The screen mast of a therapy trainer ends in a square beam pointing at the patient. This part closes the beam and carries two handles, one on each side.

Datum: centre of the beam's end face, forward and up positive. The beam is 50 x 50 mm outside before it is painted, with 6 mm corners on top and 12 mm below. Each side has an M5 thread 7 mm behind the end, at mid height.

The handles sit on sockets that share one cross axis, 44 mm forward and 7 up. Each socket has an M24 x 1.5 stem, 9.5 long. The handles' hubs are 70 mm in diameter. In its mouth, 2 mm from the socket's seat, each has a 6.5 mm hole, 8 deep and 27.5 mm from the axis, to keep the handle from turning.

Together the handles take 800 N downward. Hands touch the part all day. 300 a year.

The part joins a square collar to a flat head, with threads that take a patient's weight. At 300 a year I mill it from 6061-T6 and paint it.

The head is 20 mm thick, so the two 9.5 mm stems meet in one through thread with 1 mm between them. It ends in a 22 mm radius round the socket axis. A 6 mm hole through it, 27.5 mm behind that axis, takes a spring pin whose two ends enter the hubs and stop both handles from turning.

The collar is 62 mm square outside. It slips 14 mm over the beam with 0.1 mm of play a side, so the beam's walls take the bending and the two countersunk M5 screws only hold it on. That play is between bare metal: two coats of powder paint, 0.06 mm or more each, would fill it. The collar's bore and the beam's last 14 mm are therefore masked, and so are the M24 thread and the pin's hole.

A hub of 35 mm radius reaches back to 9 mm in front of the beam. The collar therefore stops at 8. Two shallow pockets in its front leave the head standing as a rib.

Hands touch the part all day, and plain milled edges would be sharp. The outer edges of head and collar are therefore rounded to 1 mm. The head's top meets the collar's front 2 mm below the collar's top, so that the collar's round runs on above it. The sockets keep a flat 42 mm across to seat on.

The part in FreeCAD (millimetres):

```python
"""Nose. Caps the beam and carries the two sockets of the handle mount; drawn from the centre of the beam's end face, with y up and x running back into the beam, so that forward is -x."""

import math
import FreeCAD as App
import Part
from FreeCAD import Vector

MAST_WIDE = 50
BEAM_FROM = -375
BEAM_AXIS = 55
SLOT_Y = 62
MOUNT_X = -419
NOSE_SCREWS = -368
SOCKET_D = 44
PEG_R = 27.5
CLEAR = {3: 3.4, 4: 4.5, 5: 5.5, 6: 6.6, 8: 9, 10: 11}


def sin(angle):
    return math.sin(math.radians(angle))


def cos(angle):
    return math.cos(math.radians(angle))


def polar(r, angle, centre=(0, 0)):
    return (centre[0] + r * cos(angle), centre[1] + r * sin(angle))


def drill(point, normal, d, depth):
    """A hole into a face, against its normal."""
    return Part.makeCylinder(d / 2, depth, point, -normal)


def sink(point, normal, d, depth):
    """A clearance hole with the countersink of ISO 10642."""
    return [
        drill(point, normal, CLEAR[d], depth),
        Part.makeCone(1.12 * d, d / 2, 0.62 * d, point, -normal),
    ]


def slab(outline, z0, z1):
    """An outline in XY, extruded from z0 to z1."""
    return outline.translated(Vector(0, 0, z0)).extrude(Vector(0, 0, z1 - z0))


def round_ends(solid, z0, z1, r):
    """Rounds all the edges of a slab's two end faces."""
    edges = [e for e in solid.Edges if min(abs(e.CenterOfMass.z - z0), abs(e.CenterOfMass.z - z1)) < 1e-4]
    return solid.makeFillet(r, edges)


def tangents(circles):
    """The straight runs round circles (centre, radius) taken anticlockwise; a negative radius is passed on its other side."""
    runs = []
    for (a, ra), (b, rb) in zip(circles, circles[1:] + circles[:1]):
        out = math.degrees(math.atan2(b[1] - a[1], b[0] - a[0]) - math.acos((ra - rb) / math.dist(a, b)))
        runs.append((polar(ra, out, a), polar(rb, out, b), out))
    return runs


def wrap(*circles):
    """The face inside a band that is drawn round circles; a radius of 0 is a corner."""
    runs, edges = tangents(list(circles)), []
    for (centre, r), before, after in zip(circles, runs[-1:] + runs, runs):
        turn = (after[2] - before[2]) % 360 - (360 if r < 0 else 0)
        if r and 0.01 < abs(turn) < 359.99:
            middle = polar(r, before[2] + turn / 2, centre)
            edges.append(Part.Arc(Vector(*before[1]), Vector(*middle), Vector(*after[0])).toShape())
        edges.append(Part.LineSegment(Vector(*after[0]), Vector(*after[1])).toShape())
    return Part.Face(Part.Wire(edges))


def rounded(wide, high, r, centre=(0, 0)):
    """A rectangle with round corners."""
    x, y = wide / 2 - r, high / 2 - r
    return wrap(*[((centre[0] + i * x, centre[1] + j * y), r) for i, j in ((1, -1), (1, 1), (-1, 1), (-1, -1))])


def beam_section(gap):
    """The beam's outline with a gap round it, seen along the beam: x is its height, y its width."""
    half = MAST_WIDE / 2
    return wrap(
        ((half - 6, 6 - half), 6 + gap),
        ((half - 6, half - 6), 6 + gap),
        ((12 - half, half - 12), 12 + gap),
        ((12 - half, 12 - half), 12 + gap),
    )


NOSE_WIDE = 62
NOSE_HEAD = 20
NOSE_DEEP = 14
NOSE_POCKET, NOSE_POCKET_Z, NOSE_POCKET_DEEP = (52, 16), 19, 3
NOSE_EDGE = 1  # round on the outer edges, which hands touch all day

half, mount = NOSE_WIDE / 2, (MOUNT_X - BEAM_FROM, SLOT_Y - BEAM_AXIS)
# x, y and z of the end's outlines become y, z and x of the part
end = App.Placement(Vector(0, 0, 0), App.Rotation(Vector(1, 1, 1), 120)).toMatrix()
up = Vector(0, 0, 1)

# its square corners lie inside the collar's floor
head = slab(
    wrap(
        (mount, SOCKET_D / 2),
        ((-15.5, -28), -8.5),
        ((-7, 1 - half), 0),
        ((0, 1 - half), 0),
        ((0, mount[1] + SOCKET_D / 2), 0),
    ),
    -NOSE_HEAD / 2,
    NOSE_HEAD / 2,
)
head = round_ends(head, -NOSE_HEAD / 2, NOSE_HEAD / 2, NOSE_EDGE)

collar = slab(rounded(NOSE_WIDE, NOSE_WIDE, 12), -8, NOSE_DEEP)
collar = round_ends(collar, -8, NOSE_DEEP, NOSE_EDGE).transformed(end)
nose = collar.fuse(head).removeSplitter()

nose = nose.cut(slab(beam_section(0.1), 0, NOSE_DEEP).transformed(end))
for z in (NOSE_POCKET_Z, -NOSE_POCKET_Z):
    # they leave the head standing as a rib inside a rim
    pocket = slab(rounded(*NOSE_POCKET, 7, (0, z)), -8, -8 + NOSE_POCKET_DEEP)
    nose = nose.cut(pocket.transformed(end))

nose = nose.cut(drill(Vector(*mount, half), up, 24, NOSE_WIDE))  # M24 x 1.5 for the sockets
for normal in (up, -up):
    for tool in sink(Vector(NOSE_SCREWS - BEAM_FROM, 0, half * normal.z), normal, 5, 7):
        nose = nose.cut(tool)
# the ends of a spring pin keep the grips from turning
nose = nose.cut(drill(Vector(mount[0] + PEG_R, mount[1], NOSE_HEAD / 2), up, 6, NOSE_HEAD))

result = nose.removeSplitter()
Part.show(result)
```
